The upper jaw of a toy grabber is built as two halves; this one holds the hub. Datum: pivot axis, x toward the handle, finger toward −y, z from the joint with the cover.

- Pivot: fixed 6 mm post. The head's inner face is at z = 7.8 and its front at x = 8. The jaw swings 42° from open.
- Link: 1.5 mm steel from z = 0.05, with a 5.6 mm eye of 4.3 mm outer radius at (2.5, 11.7). It pulls 170 N, or 340 N if only this jaw is held.
- Slider fork: 15 mm wide, up to z = 3.5, comes within 4.9 mm of the axis. With the jaw open, the slider widens to 19.6 mm from x = 12.9, and the 6 mm head of its rivet, at x = 8.1, reaches z = 4.7. As the jaw closes, the slider draws back 12.5 mm toward the handle.
- The other jaw's pin reaches z = 1.4 on a 12 mm radius. Its hub's face is at z = −0.15, and its cover leaves a 16.6 mm radius free for this hub.
- Pad: face centre at (−51.3, −45.4), 2 mm thick, with a 3 × 6 mm stem, set 1.2 mm from the face centre toward the pivot, and an 11.4 mm thick foot. It presses with up to 38 N.
- Cover: same finger outline; 2.2 mm screws at (−1.5, −24.5) and (−28.5, −54.5).

Stay inside y = −67. 200,000 a year.

Hub, finger and crank pin come out as one ABS moulding, hollow toward the joint, with walls of 1.6 mm, or 1.2 mm round the hub, and no slide.

The hub is 31 mm across, so the crank pin stands inside it. Its bore is 6.25 mm and follows the post's draft. The crank pin is 5.4 mm thick with a coned tip that finds the link's eye. Two ribs carry its foot back to the hub's boss, and its root has a 0.3 mm radius.

At 170 N the link bears with 170 / (5.4 × 1.5) = 21 MPa. At 340 N it is 42 MPa, about the yield of ABS, so a hard squeeze on one held jaw may bruise the pin.

The hub's rim is cut away in three sectors, each to its own height, for the slider with its rivet's head, the link and the other jaw's pin.

The finger's tip wall has half of the slot for the pad's stem. Two bosses take the cover's screws.

CAD program (FreeCAD, mm):

```python
"""Upper jaw."""

import FreeCAD as App
import Part
from FreeCAD import Vector
from math import acos, atan2, cos, degrees, hypot, radians, sin, tan

DRAFT = 1.5
SLIGHT_DRAFT = 1
RIB_DRAFT = 0.5
WALL, RIB, TIE = 1.7, 1, 2.6
RUN, FLOAT = 0.2, 0.3  # play of guided and of free moulded faces
BREAK = 0.5  # radius of a broken edge
JAW_SCREW_D, JAW_SCREW_PILOT = 2.2, 1.75
SPIGOT, LEAD_IN = 1.2, 0.3
HEAD_FRONT = 8
JAW_HALF, JAW_EDGE = 7.5, 1
JAW_SWING = 41.5
HUB_R, HUB_GAP = 15.5, 1.1
JAW_BACK = [(HEAD_FRONT - FLOAT, 8, 0), (HEAD_FRONT - FLOAT, 19, 10), (3, 46.5, 2.5), (-28, 60, 2.5)]
JAW_NOTCH = [(-12, 14, 0), (-7, 8, 0)]
THROAT, THROAT_R = (-29.5, 29), 21
JAW_SCREWS = [(-1.5, 24.5), (-28.5, 54.5)]
PAD_R = 68.5
PAD_WIDE = 8.5
PAD_THICK = 2
JAW_WALL, JAW_TIE_LONG = 1.6, 22
STEM_WIDE = 3
STEM_HIGH = 6
STEM_SHIFT = 1.2
HUB_RIM = 1.2
HUB_BOSS_D = 8.8
POST_BORE = 6.25
SLIDER_OPENING, LINK_OPENING, PIN_OPENING = (-38, 55, 5.2), (45, 99, 3.5), (-72, -30, 2)
CRANK_R, CRANK_ANGLE, CRANK_RIB, CRANK_RIB_PITCH, CRANK_FOOT_D = 12, 78, 2.4, 4.4, 8.4
CRANK_D = 5.4
CRANK_CORE_D = 1.8
CRANK_NOSE = 1.4
CRANK_LEAD = 1
CRANK_ROOT_R = 0.3
LINK_THICK = 1.5
LINK_GAP = 0.1
LARGE_EYE = 4.3
EYE_ROOM = 0.9  # the rim's openings are cut this far past the link's eye
CRANK = Vector(CRANK_R * cos(radians(CRANK_ANGLE)), CRANK_R * sin(radians(CRANK_ANGLE)), 0)
EYE_PATH_R = CRANK_R + LARGE_EYE + EYE_ROOM
LINK_Z = LINK_GAP / 2
UP = Vector(0, 0, 1)


def with_sides(corners):
    """Each corner's point and radius, with the directions of the sides before and after it."""
    points = [Vector(x, y, 0) for x, y, _ in corners]
    for i, point in enumerate(points):
        after = points[(i + 1) % len(points)]
        yield point, corners[i][2], (point - points[i - 1]).normalize(), (after - point).normalize()


def inset(corners, amount):
    """The anticlockwise corners (x, y, radius) with all sides moved inward."""
    moved = []
    for point, radius, a, b in with_sides(corners):
        p = point + UP.cross(a + b) * (amount / (1 + a.dot(b)))
        if radius:
            radius += -amount if a.cross(b).z > 0 else amount
        moved.append((p.x, p.y, radius))
    return moved


def rounded(corners, z):
    """The start, end, centre and turn of each corner's arc; a sharp corner has no turn."""
    arcs = []
    for point, radius, a, b in with_sides(corners):
        p = point + UP * z
        turn = atan2(a.cross(b).z, a.dot(b))
        reach = radius * tan(abs(turn) / 2)
        start, end = p - a * reach, p + b * reach
        centre = start + UP.cross(a) * (radius if turn > 0 else -radius)
        arcs.append((start, end, centre, degrees(turn) if radius else 0))
    return arcs


def cap(arcs):
    """The flat face within the rounded corners."""
    edges = []
    for i, (start, end, centre, turn) in enumerate(arcs):
        if turn:
            middle = centre + App.Rotation(UP, turn / 2).multVec(start - centre)
            edges.append(Part.Arc(start, middle, end).toShape())
        edges.append(Part.makeLine(end, arcs[(i + 1) % len(arcs)][0]))
    return Part.Face(Part.Wire(edges))


def drafted(corners, z0, z1, angle=DRAFT):
    """A prism on the anticlockwise corners at z0 that narrows by the angle toward z1."""
    low = rounded(corners, z0)
    high = rounded(inset(corners, (z1 - z0) * tan(radians(angle))), z1)
    faces = [cap(low), cap(high)]
    for i, (start, end, centre, turn) in enumerate(low):
        j = (i + 1) % len(low)
        if turn:
            side = Part.makeLine(start, high[i][0])
            faces.append(side.revolve(centre, Vector(0, 0, turn), abs(turn)))
        faces.append(Part.Face(Part.makePolygon([end, low[j][0], high[j][0], high[i][1], end])))
    skin = Part.makeCompound(faces)
    skin.sewShape()
    return Part.makeSolid(skin)


def drafted_disc(r, z0, z1, angle=DRAFT, seam=180):
    """A round prism on the z axis; its seam is turned to where it leaves no trace on the part."""
    high = z1 - z0
    cone = Part.makeCone(r, r - high * tan(radians(angle)), high, Vector(0, 0, z0))
    return cone.rotated(Vector(0, 0, 0), UP, seam)


def rectangle(at, long, wide):
    x, y = at
    return [(x - long / 2, y - wide / 2, 0), (x + long / 2, y - wide / 2, 0),
            (x + long / 2, y + wide / 2, 0), (x - long / 2, y + wide / 2, 0)]


def rib(corners, tip, root):
    """A rib that thickens from its tip toward the wall that carries it."""
    return drafted(corners, tip, root, -RIB_DRAFT)


def turned(*profile):
    """A round body on the z axis through (radius, z)."""
    points = [(0, profile[0][1]), *profile, (0, profile[-1][1]), (0, profile[0][1])]
    face = Part.Face(Part.makePolygon([Vector(r, 0, z) for r, z in points]))
    return face.revolve(Vector(0, 0, 0), UP, 360)


def lean(height):
    return abs(height) * tan(radians(RIB_DRAFT))


def post(d, tip, root, lead=LEAD_IN):
    """A drafted post, d across at its chamfered tip."""
    nose = [(d / 2 - lead, tip), (d / 2, tip + lead)] if lead else [(d / 2, tip)]
    return turned(*nose, (d / 2 + lean(root - tip), root))


def pilot_boss(top, spigot=SPIGOT):
    """The boss that takes a screw's thread; its tip stands past the parting and locates the other shell."""
    r, root = JAW_SCREW_D, top - WALL / 2
    return turned((r - LEAD_IN, -spigot), (r, LEAD_IN - spigot), (r, 0), (r + lean(root), root))


def pilot_hole(top, spigot=SPIGOT):
    r, floor = JAW_SCREW_PILOT / 2, top - WALL
    return turned((r + LEAD_IN, -spigot), (r, LEAD_IN - spigot), (r - lean(floor + spigot), floor))


def at_pad(along, depth, side=1):
    """A point of the open jaw: along its pad's face away from the pivot, and behind that face."""
    r, a = PAD_R + along, radians(JAW_SWING)
    return -r * cos(a) + depth * sin(a), side * (r * sin(a) + depth * cos(a))


def on_throat(point, way):
    """The angle at which a straight edge from the point blends into the jaw's round throat."""
    x, y = point[0] - THROAT[0], point[1] - THROAT[1]
    return atan2(y, x) + way * acos(THROAT_R / hypot(x, y))


def finger():
    """The finger's corners; the throat is a corner too, rounded by its radius."""
    tip = [(*at_pad(way * PAD_WIDE / 2, PAD_THICK), 0) for way in (1, -1)]
    first, last = on_throat(JAW_NOTCH[0], 1), on_throat(tip[1], -1)
    r, a = THROAT_R / cos((last - first) / 2), (first + last) / 2
    throat = (THROAT[0] + r * cos(a), THROAT[1] + r * sin(a), THROAT_R)
    corners = [throat, *JAW_NOTCH, *JAW_BACK, *tip]
    return [(x, -y, radius) for x, y, radius in reversed(corners)]


def jaw_body(corners, hub_r, high, edge):
    """The finger with its hub, rounded along the top."""
    hub = drafted_disc(hub_r, 0, high, SLIGHT_DRAFT, seam=-90)
    body = drafted(corners, 0, high, SLIGHT_DRAFT).fuse(hub).removeSplitter()
    return body.makeFillet(edge, [e for e in body.Edges if e.CenterOfMass.z > high - 0.01])


def jaw_shell():
    """Half of a jaw, with the bosses for the screws' threads."""
    screws = [(x, -y) for x, y in JAW_SCREWS]
    root, knuckle = screws
    room = jaw_body(inset(finger(), JAW_WALL), HUB_R - HUB_RIM, JAW_HALF - JAW_WALL, JAW_WALL / 4)
    # ribs through the bosses, which join them to the walls on either side
    room = room.cut(rib(rectangle(root, JAW_TIE_LONG, RIB), 0, JAW_HALF))
    room = room.cut(rib(rectangle(knuckle, TIE, JAW_TIE_LONG), 0, JAW_HALF))

    through = PAD_THICK + JAW_WALL + BREAK
    stem = [Vector(*at_pad(way * (STEM_WIDE + RUN) / 2 - STEM_SHIFT, depth, -1), 0)
            for way, depth in ((1, 0), (1, through), (-1, through), (-1, 0))]
    slot = Part.Face(Part.makePolygon(stem + stem[:1])).extrude(Vector(0, 0, (STEM_HIGH + RUN) / 2))

    shell = jaw_body(finger(), HUB_R, JAW_HALF, JAW_EDGE).cut(room).cut(slot)
    for x, y in screws:
        shell = shell.fuse(pilot_boss(JAW_HALF).translated(Vector(x, y, 0))).removeSplitter()
    for x, y in screws:
        shell = shell.cut(pilot_hole(JAW_HALF).translated(Vector(x, y, 0)))
    return shell


def hub_bore():
    """It follows the post's draft, and is chamfered on the side that goes on first."""
    r = POST_BORE / 2
    return turned((r, 0), (r + lean(JAW_HALF), JAW_HALF - LEAD_IN), (r + lean(JAW_HALF) + LEAD_IN, JAW_HALF))


def rim_opening(first, last, high, angle=DRAFT):
    far = 2 * EYE_PATH_R
    wedge = [(0, 0, 0)] + [(far * cos(radians(a)), far * sin(radians(a)), 0) for a in (first, last)]
    return drafted(wedge, 0, high, angle).common(drafted_disc(EYE_PATH_R, 0, high, angle))


floor, root, foot = JAW_HALF - JAW_WALL, JAW_HALF - JAW_WALL / 2, LINK_Z + LINK_THICK + CRANK_ROOT_R

# two ribs carry the crank pin's foot back to the boss
ribs = [rib(rectangle((CRANK_R / 2, way * CRANK_RIB_PITCH / 2), CRANK_R, CRANK_RIB), foot, root) for way in (-1, 1)]
pin_foot = drafted_disc(CRANK_FOOT_D / 2, foot, root, -RIB_DRAFT, seam=0).translated(Vector(CRANK_R, 0, 0))
arm = pin_foot.multiFuse(ribs)
arm = arm.common(drafted_disc(HUB_R - HUB_RIM / 4, foot, root, -RIB_DRAFT))
arm = arm.cut(drafted_disc(HUB_BOSS_D / 2 - BREAK, foot, root, RIB_DRAFT))
arm = arm.removeSplitter().rotated(Vector(0, 0, 0), UP, CRANK_ANGLE)

# the pin's cone stands past the parting and finds the link's eye
crank = arm.fuse(post(CRANK_D, -CRANK_NOSE, foot, lead=CRANK_LEAD).translated(CRANK)).removeSplitter()
pin_root = CRANK + UP * foot
crank = crank.makeFillet(CRANK_ROOT_R, [e for e in crank.Edges
                                        if type(e.Curve) is Part.Circle and (e.CenterOfMass - pin_root).Length < 0.01])

jaw = jaw_shell()
for opening in (SLIDER_OPENING, LINK_OPENING, PIN_OPENING):
    jaw = jaw.cut(rim_opening(*opening))
jaw = jaw.cut(Part.makeCylinder(HUB_R + HUB_GAP, FLOAT, Vector(0, 0, -FLOAT / 2)))
jaw = jaw.fuse(post(HUB_BOSS_D, FLOAT / 2, root, lead=0)).removeSplitter()
jaw = jaw.fuse(crank).removeSplitter()
core = turned((CRANK_CORE_D / 2, -CRANK_NOSE), (CRANK_CORE_D / 2 - lean(floor + CRANK_NOSE), floor))
jaw = jaw.cut(core.translated(CRANK))
jaw = jaw.cut(hub_bore())

result = jaw.removeSplitter()
Part.show(result)
```
